A drop-down front door for a rack server. It keeps passers-by from the buttons and holds a washable dust filter.

Datum: case middle (x, right positive from the rear), rear face (y, forward), underside (z), door shut; mm.

- Front wall face y = 520: the closed stop.
- Pivots: M3 shoulder screws from outside, axis y = 527, z = 9.5. The lugs' inner faces are x = ±210.5, with a wave washer in the 0.6 gap each side that also earths the door.
- It opens 115 degrees, until its front lies on the floor's edge at y = 530.6, z = 1.2. It must clear the same door on a unit 88.9 below, and bear a 50 N hand at its outer edge.
- Lock: M12 barrel with flats 10.5 apart, x = 0, z = 68.
- Lamps behind at x = -145 and -139.5, z = 13.6, stay visible.
- Filter: 12 mm foam, lower edge z = 10.5, removable without tools.
- Air passes freely; no opening lets a 6 mm rod straight through.
- Black; 3,000 a year.

The floor's edge meets the open door only 6.8 mm from its pivots, so a 50 N hand at the edge, 73.5 mm out, becomes about 540 N there. A flat perforated sheet would be limp, so the door is a shallow pan: 1.2 mm galvanised steel with top and side flanges about 13 mm deep. The load is still to be tested.

Its face is at y = 533 and its top at z = 83. Open, it passes 6 mm above the closed door of the unit below. The lower rear corners of the side flanges are cut off at 45 degrees.

Slots of 20 x 4.4 mm leave the slotted area about 60 % open. Four tabs lanced from the sheet lean inwards at 60 degrees and bite the foam's lower edge, so it pulls out by hand and needs no frame.

The pivot screws enter tapped collars. The door is turret-punched, folded and powder-coated, with threads and washer seats masked so that it stays earthed.

CAD program (FreeCAD, mm):

```python
"""Door."""

import FreeCAD as App
import Part
from FreeCAD import Vector

T = 1.2
MID, BEND = T / 2, 2 * T                     # middle of the sheet; a bend's reach from the outside
EDGE_BREAK = 0.2                             # drawn at the mouths of the pivot holes; the other cut edges are drawn sharp and brushed to this
M3 = 3
COLLAR_H = 1.1
HALF, DEPTH, HEIGHT = 215, 520, 88
INSIDE = HALF - T
STANDOFF_H = 10
EAR_T = 2
FRONT_HALF = INSIDE - EAR_T - 0.1
AIR_PITCH = 23
AIR_Z = range(14, 75, 6)
WIDE_SLOT = (20, 4.4)                        # length and height of an air slot
PIVOT = (527, 9.5)
PIVOT_GAP = 0.6                              # a wave washer between bare faces brakes and earths the door
DOOR_HALF, DOOR_Y, DOOR_Z = FRONT_HALF - T - PIVOT_GAP, 533, (5.5, 83)
LOCK_Z = 68
LOCK_D = 12
LOCK_FLATS = 10.5
CLIP, CLIP_RISE, CLIP_X, CLIP_ROOT = (10, 8), 60, (-100, -5, 90, 185), 8
BOARD_T = 1.6
BOARD_Z = STANDOFF_H
BOARD_TOP = BOARD_Z + BOARD_T
LED_X, LED_Z, LED_HOLE = (-145, -139.5), BOARD_TOP + 2, 4

X, Y, Z = Vector(1, 0, 0), Vector(0, 1, 0), Vector(0, 0, 1)


def air_slots(rows, solid):
    """Middles of the staggered air slots that miss the areas which stay solid."""
    a, b = WIDE_SLOT[0] / 2, WIDE_SLOT[1] / 2
    grid = [((i - (-1) ** AIR_Z.index(z) / 4) * AIR_PITCH, z) for z in rows for i in range(-8, 9)]
    return [(x, z) for x, z in grid if not any(x0 - a < x < x1 + a and z0 - b < z < z1 + b for x0, x1, z0, z1 in solid)]


def flange_section(centre, out, lap, end):
    """Section of a flange that bends back from the front around centre and runs to y = end."""
    outer, inner = BEND, BEND - T
    diagonal = (out + Y).normalize()
    back = Y * (end - centre.y)
    a, b = centre - out * lap + Y * outer, centre + Y * outer
    c, d = centre + out * outer, centre + out * outer + back
    e, f = centre + out * inner + back, centre + out * inner
    g, h = centre + Y * inner, centre - out * lap + Y * inner
    curves = [
        Part.LineSegment(a, b),
        Part.Arc(b, centre + diagonal * outer, c),
        Part.LineSegment(c, d),
        Part.LineSegment(d, e),
        Part.LineSegment(e, f),
        Part.Arc(f, centre + diagonal * inner, g),
        Part.LineSegment(g, h),
        Part.LineSegment(h, a),
    ]
    return Part.Face(Part.Wire([curve.toShape() for curve in curves]))


DOOR_SLOTS = air_slots(AIR_Z[1:], [(-LOCK_D, LOCK_D, LOCK_Z - 9, HEIGHT)])

y, edge, (bottom, top) = DOOR_Y - MID, DOOR_HALF - BEND, DOOR_Z

door = Part.makeBox(2 * edge, T, top - BEND - bottom, Vector(-edge, DOOR_Y - T, bottom))

r = WIDE_SLOT[1] / 2
a = WIDE_SLOT[0] / 2 - r
slot_curves = [
    Part.LineSegment(Vector(-a, DOOR_Y, -r), Vector(a, DOOR_Y, -r)),
    Part.Arc(Vector(a, DOOR_Y, -r), Vector(a + r, DOOR_Y, 0), Vector(a, DOOR_Y, r)),
    Part.LineSegment(Vector(a, DOOR_Y, r), Vector(-a, DOOR_Y, r)),
    Part.Arc(Vector(-a, DOOR_Y, r), Vector(-a - r, DOOR_Y, 0), Vector(-a, DOOR_Y, -r)),
]
slot = Part.Face(Part.Wire([curve.toShape() for curve in slot_curves])).extrude(Y * -T)

openings = [slot.translated(Vector(x, 0, z)) for x, z in DOOR_SLOTS]
openings += [Part.makeCylinder(LED_HOLE / 2, T, Vector(x, DOOR_Y, LED_Z), -Y) for x in LED_X]
openings += [Part.makeBox(CLIP[0], T, CLIP[1], Vector(x - CLIP[0] / 2, DOOR_Y - T, CLIP_ROOT)) for x in CLIP_X]

# double-D hole of the lock
lock = Part.makeCylinder(LOCK_D / 2 + 0.2, T, Vector(0, DOOR_Y, LOCK_Z), -Y)
flats = Part.makeBox(
    LOCK_FLATS + 0.4, T, 2 * LOCK_D,
    Vector(-(LOCK_FLATS + 0.4) / 2, DOOR_Y - T, LOCK_Z - LOCK_D),
)
openings.append(lock.common(flats))
door = door.cut(openings)

# lanced tabs that bite the filter's lower edge
tab = Part.makeBox(CLIP[0], T, CLIP[1], Vector(-CLIP[0] / 2, -T / 2, 0))
tab.rotate(Vector(0, 0, 0), X, CLIP_RISE)
tabs = [tab.translated(Vector(x, y, CLIP_ROOT)) for x in CLIP_X]

top_flange = flange_section(
    Vector(-edge, DOOR_Y - BEND, top - BEND), Z, 3 - BEND, DEPTH
).extrude(X * (2 * edge))

side_flange = flange_section(
    Vector(edge, DOOR_Y - BEND, bottom), X, 1, DEPTH + 0.5
).extrude(Z * (top - BEND - 0.6 - bottom))

# extruded and tapped collar that rises from the inner face
collar = Part.makeCylinder((M3 + T) / 2, COLLAR_H, Vector(DOOR_HALF - T, *PIVOT), -X)
bore = Part.makeCylinder(M3 / 2, T + COLLAR_H, Vector(DOOR_HALF, *PIVOT), -X)
mouth = Part.makeCone(                       # the punch draws in the mouth
    M3 / 2 + EDGE_BREAK, M3 / 2, EDGE_BREAK, Vector(DOOR_HALF, *PIVOT), -X
)
side_flange = side_flange.fuse(collar).cut(bore).cut(mouth)

door = door.multiFuse(
    tabs + [top_flange, side_flange, side_flange.mirror(Vector(0, 0, 0), X)]
)

# cut corners of the side flanges
corners = Part.Face(Part.makePolygon([
    Vector(-HALF, DEPTH, bottom),
    Vector(-HALF, DEPTH + 3, bottom),
    Vector(-HALF, DEPTH, bottom + 3),
    Vector(-HALF, DEPTH, bottom),
])).extrude(X * (2 * HALF))

result = door.cut(corners).removeSplitter()
Part.show(result)
```
